Lamps and cameras on a submersible's bow hang from two upright aluminium tubes. Each tube needs a top end that can be bolted to, and taken off, the side of a steel beam.

Datum: the upright's axis, at the level of the beam's underside.
- Upright: 60 × 60 mm with an 8 mm wall, welded on from below.
- Beam: 60 mm square tube running fore and aft, its side face 30 mm from the datum. It reaches 210 mm ahead and 515 mm behind, and may be drilled through.
- A deck panel closes the space 60 mm above the datum.
- Load on the worse side at a 2 g lift: 3 kN downward, acting 300 mm ahead.
- Seawater to 200 bar; must flood.
- Four a year.

The load hangs 300 mm ahead, so the joint mostly resists tipping: 3 kN × 0.3 m = 0.9 kN m. Two bolts within the width of the upright, say 30 mm apart, would see 30 kN each. Set 340 mm apart they see 2.6 kN from tipping and 1.5 kN of weight, about 4.1 kN at worst, which M10 bolts carry easily.

That calls for a bar lying along the beam. I use the upright's own tube, 60 × 60 × 8 mm in 6061-T6, sawn 400 mm long. It fills the height under the panel exactly, lies flat against the beam, and welds to the upright without mixing metals. They meet at the bolted face instead, where seawater would eat the aluminium. So head and beam are both painted, holes included, before they are bolted together, and a zinc anode on the aluminium frame below protects what the paint misses.

Where the upright joins, 4.1 kN × 170 mm bends it at about 30 MPa, low enough for aluminium softened by welding. The 11 mm holes go straight through, 30 mm from each end. Open ends let it flood.

The model, in build123d:

```python
"""Hanger head. Lies along the steel beam, with its two bolts far apart.

z runs aft from the middle of its front end, and y is up; the brief's datum lies at (0, -30, 200)."""

import math
from build123d import *

SIDES = (-1, 1)  # port, starboard
CUT = Mode.SUBTRACT


def sin(angle):
    return math.sin(math.radians(angle))


def cos(angle):
    return math.cos(math.radians(angle))


def rod(d, start, end):
    """A round body from one point to another."""
    run = Vector(end) - Vector(start)
    return Solid.make_cylinder(d / 2, run.length, Plane(origin=start, z_dir=run))


CLEAR = {3: 3.4, 4: 4.5, 5: 5.5, 6: 6.6, 8: 9, 10: 11, 12: 13.5, 16: 17.5, 20: 22, 24: 25}
LIGHT_TUBE = dict(type="box", w=60, h=60, wall=8, r=10)
HANGER_BOLTS = (-170, 170)


def through(section, d, z, axis):
    half = section["w" if axis == "x" else "h"] / 2
    return rod(d, *[(s * half, 0, z) if axis == "x" else (0, s * half, z) for s in SIDES])


HANGER_HEAD = 400
section = LIGHT_TUBE
length = HANGER_HEAD
mitres = (0, 0)
holes = [through(LIGHT_TUBE, CLEAR[10], HANGER_HEAD / 2 + x, "x") for x in HANGER_BOLTS]

with BuildPart() as piece:
    with BuildSketch(Plane.XY.offset(-300)):
        if "d" in section:
            Circle(section["d"] / 2)
            if "wall" in section:
                Circle(section["d"] / 2 - section["wall"], mode=CUT)
        elif "wall" in section:
            RectangleRounded(section["w"], section["h"], section["r"])
            RectangleRounded(section["w"] - 2 * section["wall"], section["h"] - 2 * section["wall"], section["r"] - section["wall"], mode=CUT)
        else:
            Rectangle(section["w"], section["h"])
    extrude(amount=length + 600)
    split(bisect_by=Plane((0, 0, 0), z_dir=(-sin(mitres[0]), 0, cos(mitres[0]))), keep=Keep.TOP)
    split(bisect_by=Plane((0, 0, length), z_dir=(-sin(mitres[1]), 0, cos(mitres[1]))), keep=Keep.BOTTOM)
    if holes:
        add(list(holes), mode=CUT)

result = piece.part
```
